Inside a plastic electronics box, this plate carries the controller board above the floor and leaves places all over it for cable ties and later modules. From its centre, in mm, it lies on four 6 mm posts at (±87, ±62) and two 9 mm bosses at (±81, 0), which take 3.5 mm tapping screws; the box is 188.7 × 138.7 inside at that level, and the board stands on M3 hexagon standoffs, 5.5 across flats, at (±36, 0) and (±36, −54). The box stays dry, the board weighs well under 100 g, and one plate is made a year.

The load is small and the plate is flat, so it is laser cut from 3 mm ABS sheet. Plastic also keeps the underside of the board away from metal.

At 186 × 136 mm it clears the box's walls by about 1.4 mm all round and still covers the four corner posts. The two screws hold it down, and the posts stop the corners from dipping when a plug is pushed in.

Square 4 mm holes at a pitch of 9 mm cover the plate and leave 5 mm bars between them. The standoffs' places fall on the same pitch, so four of the squares simply become 3.2 mm round holes for M3 screws. Round each fixing screw the nearest squares are left out, which gives its head and the boss solid sheet to clamp.

The part in build123d (millimetres):

```python
"""Grid plate."""

import math
from build123d import *

CORNER_R = 4
GRID_L = 186
GRID_W = 136
GRID_T = 3
GRID_PITCH, GRID_HOLE, GRID_COLUMNS, GRID_ROWS = 9, 4, 19, 13
GRID_SCREW_X, GRID_SCREW_HOLE = 81, 4
BOARD_Y = -3 * GRID_PITCH
BOARD_HOLES = [(i * 4 * GRID_PITCH, j * 3 * GRID_PITCH) for i in (-1, 1) for j in (-1, 1)]
M3_CLEAR = 3.2

cells = [c.position for c in GridLocations(GRID_PITCH, GRID_PITCH, GRID_COLUMNS, GRID_ROWS).local_locations]
fixings = [Vector(x, BOARD_Y + y) for x, y in BOARD_HOLES]
with BuildPart() as plate:
    with BuildSketch():
        RectangleRounded(GRID_L, GRID_W, CORNER_R)
        with GridLocations(2 * GRID_SCREW_X, 0, 2, 1):
            Circle(GRID_SCREW_HOLE / 2, mode=Mode.SUBTRACT)
        with Locations(*fixings):
            Circle(M3_CLEAR / 2, mode=Mode.SUBTRACT)
        with Locations(*[c for c in cells if c not in fixings and math.hypot(abs(c.X) - GRID_SCREW_X, c.Y) > 1.2 * GRID_PITCH]):
            Rectangle(GRID_HOLE, GRID_HOLE, mode=Mode.SUBTRACT)
    extrude(amount=GRID_T)

result = plate.part
```
